Last gear and output shaft of a micro servo: 0.235 N·m at stall. Datum: its axis, z = 0 on the washer under it.

- Driven by a hardened pinion 6.0 mm away: nine teeth, module 0.3, 20 degrees, shifted out by 0.5 module, reaching to z = 2.2. Reduction 31:9.
- A ball bearing, 5 × 8 × 2, sits from z = 3.5 to 5.5.
- Arms fit a 25-tooth spline, 4.9 mm across, up to z = 8.6, held by an M2 screw from above.
- A 1.4 mm sensor shaft enters from below to z = 3.6. Its flat, 0.3 mm from the axis, begins at z = 1.8. An acetal key, 1.05 × 5 mm, must press 0.05 mm on that flat.
- Stop faces in the housing, z = 2.3 to 3.6 and outside radius 4.03, lie in a plane 0.85 mm past the axis. Travel: 90 degrees each way.
- Room below the bearing: 9.8 mm across.
- Finest hob: module 0.3. 60,000 a year.

Gear, stop, journal and spline belong in one piece, since a joint between them would have to carry the full torque. The spline is finer than the hob can cut, so I mould the part in 420 stainless steel and harden it: the 2.1 mm wide teeth see about 1,600 MPa at stall.

There are 31 teeth, shifted in by half a module, 9.6 mm over the tips. Above them a tab 1.7 mm wide reaches the tip circle. Its half width matches the 0.85 mm offset of the stop faces, which gives 90 degrees each way.

A 5.8 mm shoulder stands under the bearing's inner ring. The journal is ground to 4.99 mm, so it slides in as the housing closes. The bore is reamed to 1.41 mm for the sensor shaft. A 1.0 mm cross hole, 0.775 mm off the axis, grips the key and sets its bite on the flat. The M2 thread is 3.8 mm deep.

The part in FreeCAD (millimetres):

```python
"""Output gear, drawn at the heights of the servo's case: the brief's z = 0 lies at 19.3 here."""

import math
import FreeCAD as App
import Part
from FreeCAD import Vector

UPPER_SEAM = 14.3
WALL = 0.8
LEAD_IN = 0.2
STAGES = [(0.2, 10, 47, 0.8), (0.3, 9, 31, 0.9), (0.3, 9, 31, 1.3), (0.3, 9, 31, 2.1)]
PRESSURE_ANGLE, SHIFT, BACKLASH = 20, 0.5, 0.012  # pinions are shifted out and wheels in; backlash of each gear
PINION_ADDENDUM = 0.9
DECK_Z = UPPER_SEAM + WALL
WHEEL_Z = [DECK_Z + rise for rise in (0.2, 1.3, 2.5, 4.2)]  # undersides of the four wheels
WHEEL_TOP = [z + stage[3] for z, stage in zip(WHEEL_Z, STAGES)]
END_PLAY = 0.05
EDGE_BREAK = 0.1
POT_SHAFT_D = 1.4
POT_FLAT = 0.3
RUNNING_PLAY = 0.02
BEARING_BORE = 5.0
BEARING_WIDTH = 2.0
BEARING_Z = 22.8
BEARING_TOP = BEARING_Z + BEARING_WIDTH
SHOULDER_D, JOURNAL_PLAY = 5.8, 0.01  # g6: the journal slides into the bearing as the case closes
JOURNAL_D = BEARING_BORE - JOURNAL_PLAY
STOP_TAB_WIDTH, STOP_TAB_TOP, STOP_TAB_R = 1.7, BEARING_Z - 2 * END_PLAY, 0.5
SPLINE_TEETH, SPLINE_D, SPLINE_ROOT_D, SPLINE_LAND, SHAFT_TOP = 25, 4.9, 4.4, 0.1, 27.9  # micro servo spline 25T
HORN_THREAD, HORN_PITCH, HORN_THREAD_DEPTH, TAP_DRILL_DEPTH, DRILL_POINT = 2.0, 0.4, 3.8, 4.5, 118  # M2
SHAFT_BORE = POT_SHAFT_D + RUNNING_PLAY / 2  # round and reamed through: it slides on the potentiometer's shaft
KEY_D = 1.05
KEY_HOLE = 1.0
KEY_Z = 22.0
KEY_BITE = 0.05
KEY_X = POT_FLAT - KEY_BITE + KEY_D / 2
Z_AXIS = Vector(0, 0, 1)


def polar(radius, angle):
    return Vector(radius * math.cos(angle), radius * math.sin(angle), 0)


def tip_diameter(module, teeth, shift):
    return module * (teeth + 2 * (PINION_ADDENDUM if shift > 0 else 1) + 2 * shift)


def gear_outline(module, teeth, shift, backlash=BACKLASH):
    """Involute spur teeth with round roots, one tooth on +x."""
    alpha, pitch_r = math.radians(PRESSURE_ANGLE), module * teeth / 2
    base_r, tip_r = pitch_r * math.cos(alpha), tip_diameter(module, teeth, shift) / 2
    root_r = pitch_r - module * (1.25 - shift)
    foot_r = root_r + 0.2 * module
    start_r = max(base_r, foot_r)

    def half_angle(r):
        at = math.acos(min(base_r / r, 1))
        return (math.pi / 2 + 2 * shift * math.tan(alpha) - backlash / module) / teeth + math.tan(alpha) - alpha - math.tan(at) + at

    radii = [foot_r, start_r + 0.4 * (tip_r - start_r), tip_r]
    step = 2 * math.pi / teeth
    arcs = []
    for centre in (k * step for k in range(teeth)):
        rising, falling = ([polar(r, centre + side * half_angle(r)) for r in radii] for side in (-1, 1))
        arcs.append(Part.Arc(*rising))
        arcs.append(Part.Arc(rising[-1], polar(tip_r, centre), falling[-1]))
        arcs.append(Part.Arc(*falling[::-1]))
        arcs.append(Part.Arc(falling[0], polar(root_r, centre + step / 2), polar(foot_r, centre + step - half_angle(foot_r))))
    return Part.Face(Part.Wire([arc.toShape() for arc in arcs]))


def spline_outline(play=0.0):
    """The serration of the output shaft, one tooth on +x."""
    step, tip_r, root_r = 2 * math.pi / SPLINE_TEETH, SPLINE_D / 2 + play, SPLINE_ROOT_D / 2 + play
    land = SPLINE_LAND / SPLINE_D
    tooth = [(tip_r, -land), (tip_r, land), (root_r, step / 2 - land), (root_r, step / 2 + land)]
    points = [polar(r, k * step + angle) for k in range(SPLINE_TEETH) for r, angle in tooth]
    return Part.Face(Part.makePolygon(points + points[:1]))


def turned(points):
    """Solid of revolution about z from (radius, height) points."""
    corners = [Vector(r, 0, z) for r, z in points]
    return Part.Face(Part.makePolygon(corners + corners[:1])).revolve(Vector(0, 0, 0), Z_AXIS, 360)


def output_blank(stock=0.0):
    """The output gear as moulded, with stock on its journal; stop tab on +x, at the heights of the case."""
    module, _, teeth, face = STAGES[3]
    wheel = gear_outline(module, teeth, -SHIFT).translated(Vector(0, 0, WHEEL_Z[3])).extrude(Vector(0, 0, face))

    # Hub, shoulder and journal of the bearing
    journal_r = JOURNAL_D / 2 + stock
    hub = turned([(0, WHEEL_TOP[3]), (SHOULDER_D / 2, WHEEL_TOP[3]), (SHOULDER_D / 2, BEARING_Z), (journal_r, BEARING_Z), (journal_r, BEARING_TOP),
                  (SPLINE_D / 2 + JOURNAL_PLAY / 2 + stock, BEARING_TOP + LEAD_IN), (0, BEARING_TOP + LEAD_IN)])
    hub.rotate(Vector(0, 0, 0), Z_AXIS, 180)  # seam away from the stop tab

    # Stop tab, flush with the tips of the teeth
    tip_r, half_width = tip_diameter(module, teeth, -SHIFT) / 2, STOP_TAB_WIDTH / 2
    end_x = math.sqrt(tip_r ** 2 - half_width ** 2)
    lower, upper = Vector(end_x, -half_width, 0), Vector(end_x, half_width, 0)
    sides = Part.makePolygon([upper, Vector(0, half_width, 0), Vector(0, -half_width, 0), lower])
    end = Part.Arc(lower, Vector(tip_r, 0, 0), upper).toShape()
    tab = Part.Face(Part.Wire(sides.Edges + [end])).translated(Vector(0, 0, WHEEL_TOP[3]))
    hub = hub.fuse(tab.extrude(Vector(0, 0, STOP_TAB_TOP - WHEEL_TOP[3]))).removeSplitter()
    corners = [e for e in hub.Edges
               if abs(math.hypot(e.CenterOfMass.x, e.CenterOfMass.y) - SHOULDER_D / 2) < 1e-3
               and abs(abs(e.CenterOfMass.y) - half_width) < 1e-3]
    hub = hub.makeFillet(STOP_TAB_R, corners)

    # Spline with its lead-in
    spline = spline_outline().translated(Vector(0, 0, BEARING_TOP + LEAD_IN)).extrude(Vector(0, 0, SHAFT_TOP - BEARING_TOP - LEAD_IN))
    spline = spline.cut(turned([(SPLINE_D / 2 - LEAD_IN, SHAFT_TOP), (SPLINE_D / 2 + LEAD_IN, SHAFT_TOP - 2 * LEAD_IN),
                                (SPLINE_D / 2 + LEAD_IN, SHAFT_TOP)]))
    return wheel.fuse(hub).fuse(spline).removeSplitter()


gear = output_blank()

# M2 for the horn screw
drill_r = (HORN_THREAD - HORN_PITCH) / 2
drill_z = SHAFT_TOP - TAP_DRILL_DEPTH
point_height = drill_r / math.tan(math.radians(DRILL_POINT / 2))
gear = gear.cut(Part.makeCylinder(HORN_THREAD / 2, HORN_THREAD_DEPTH, Vector(0, 0, SHAFT_TOP - HORN_THREAD_DEPTH)))
gear = gear.cut(Part.makeCylinder(drill_r, TAP_DRILL_DEPTH, Vector(0, 0, drill_z)))
gear = gear.cut(Part.makeCone(HORN_THREAD / 2, HORN_THREAD / 2 + EDGE_BREAK, EDGE_BREAK, Vector(0, 0, SHAFT_TOP - EDGE_BREAK)))
gear = gear.cut(Part.makeCone(0, drill_r, point_height, Vector(0, 0, drill_z - point_height)))

# Bore for the potentiometer's shaft, and the hole of the drive key across it
gear = gear.cut(Part.makeCylinder(SHAFT_BORE / 2, SHAFT_TOP - WHEEL_Z[3], Vector(0, 0, WHEEL_Z[3])))
gear = gear.cut(Part.makeCone(SHAFT_BORE / 2 + LEAD_IN, SHAFT_BORE / 2, LEAD_IN, Vector(0, 0, WHEEL_Z[3])))
gear = gear.cut(Part.makeCylinder(KEY_HOLE / 2, SHOULDER_D, Vector(KEY_X, -SHOULDER_D / 2, KEY_Z), Vector(0, 1, 0)))

result = gear
Part.show(result)
```
